Two small ball bearings, 8 × 16 × 5 mm, sit side by side on an 8 mm shaft in a robot's wrist, with a gap between them. Their outer rings rest against the two sides of an 8 mm wide shoulder with a 14 mm bore. An M3 screw at the shaft's end pulls a pulley against the outer bearing's inner ring with up to 2 kN. That pull has to reach the other inner ring without loading the balls. The inner rings are 10.6 mm across at their faces, and everything inside the gap turns at up to 6,000 rpm. Each robot has two such shafts, so 3,000 pieces a year are needed.

A plain sleeve does this, turned and parted off from C45 bar.

Its length is the one size that matters. It is 8 mm, equal to the shoulder between the outer rings. If it were shorter, the end screw would squeeze the balls; if longer, the bearings would have end play.

The outside is 10.4 mm, just inside the inner rings' 10.6 mm, so it never touches the seals and clears the 14 mm bore by 1.8 mm all round. The 8.1 mm bore slides over the shaft. That leaves 33 mm² of steel, and 2 kN puts only about 60 MPa on it.

The part in CadQuery (millimetres):

```python
"""Bearing spacer. Takes the pull of the pulley's end screw from one inner ring to the other, past the balls"""

import cadquery as cq

MINI_SHAFT = 8
SHAFT_BEARING_WIDTH = 5
TRUNNION_END = 55
PULLEY_Y = 73

TRUNNION_L = PULLEY_Y - TRUNNION_END
SHAFT_R = MINI_SHAFT / 2
SPACER_L = TRUNNION_L - 2 * SHAFT_BEARING_WIDTH

spacer = cq.Workplane("XY").circle(5.2).circle(SHAFT_R + 0.05).extrude(SPACER_L)

result = spacer
```
